A frame that carries glass hangs from a hook by a bow of 16 mm round steel. The bow's two legs must be joined to the frame's top bar, a flat 40 mm wide, but they stand 20 mm in front of its front edge, with their ends 3 mm above its top face. This part makes the joint for one leg. Behind the leg a gusset, 8 mm thick, 40 mm long and 32 mm high, stands on the joint and is welded to both. The hook pulls with up to 7 kN, shared by both legs, and also rocks the bow to and fro. For 100 frames a year, used outdoors, 200 are needed.

The leg has to be held ahead of the bar and kept from rocking, so it needs support at two heights. A short piece of square tube gives the lower one: the leg passes through a 16.5 mm hole in the top wall, is welded there, and stands on the bottom wall, 3 mm above the bar. The bottom wall only sets the leg's height, since the hook pulls the leg up and nothing holds its foot sideways. The upper support is the gusset, which holds the leg up to 32 mm above the tube. The bow must not be loaded without it.

The tube is 30 x 30 x 3 mm and 70 mm long. It lies across the bar with 28 mm on it for the welds, and reaches 22 mm past the leg, where a push-in plug closes it. At the bar's edge the bending is 3.5 kN × 20 mm = 70 N m on 2,340 mm³, or 30 MPa. The hole lies at the leg itself, where there is hardly any bending.

S355 hollow section is sawn to length and drilled through one wall only. It is welded and painted with the frame.

The model, in build123d:

```python
"""Bail stub. X runs back from the leg's axis over the bar, and Z up from the tube's middle, 15 mm above the bar."""

import math
from build123d import *

def facing(point, z_dir, x_dir=None):
    return Plane(origin=point, z_dir=z_dir, x_dir=x_dir).location


DOWN = (0, 0, -1)
CROSS = Plane.YZ.location


def outline(*corners):
    """A flat face through corners (x, y) or (x, y, radius)."""
    points, stops = [Vector(c[:2]) for c in corners], []
    for k, corner in enumerate(corners):
        here = points[k]
        if len(corner) < 3:
            stops.append([here])
            continue
        back, on = (points[k - 1] - here).normalized(), (points[(k + 1) % len(points)] - here).normalized()
        half = math.radians(back.get_angle(on)) / 2
        leg, crown = corner[2] / math.tan(half), corner[2] / math.sin(half) - corner[2]
        stops.append([here + back * leg, here + (back + on).normalized() * crown, here + on * leg])
    edges = []
    for before, stop in zip(stops[-1:] + stops, stops):
        if (stop[0] - before[-1]).length > 1e-6:
            edges.append(Edge.make_line(before[-1], stop[0]))
        if len(stop) == 3:
            edges.append(Edge.make_three_point_arc(*stop))
    face = Face(Wire(edges))
    return face if face.normal_at().Z > 0 else -face


def panel(x0, x1, y0, y1, radius=0):
    """A rectangle between its edges."""
    return outline(*[(x, y, radius) if radius else (x, y) for x, y in ((x0, y0), (x1, y0), (x1, y1), (x0, y1))])


def hollow_section(w, h, wall, at=(0, 0, 0)):
    """A cold-formed hollow section (EN 10219) across X, w along Y and h along Z."""
    outer = panel(-w / 2, w / 2, -h / 2, h / 2, 2 * wall)
    inner = panel(wall - w / 2, w / 2 - wall, wall - h / 2, h / 2 - wall, wall)
    return Pos(at) * CROSS * Face(outer.outer_wire(), [inner.outer_wire()])


def boss(d, start, along, length, mode=Mode.ADD):
    """A cylinder from a point along a direction."""
    with Locations(facing(start, along)):
        Cylinder(d / 2, length, align=(Align.CENTER, Align.CENTER, Align.MIN), mode=mode)


def drilled(d, start, along, depth):
    """A hole from a point on a face."""
    boss(d, start, along, depth, Mode.SUBTRACT)


with BuildPart() as stub:
    extrude(hollow_section(30, 30, 3, (-22, 0, 0)), 70)
    drilled(16.5, (0, 0, 15), DOWN, 3)

result = stub.part
```
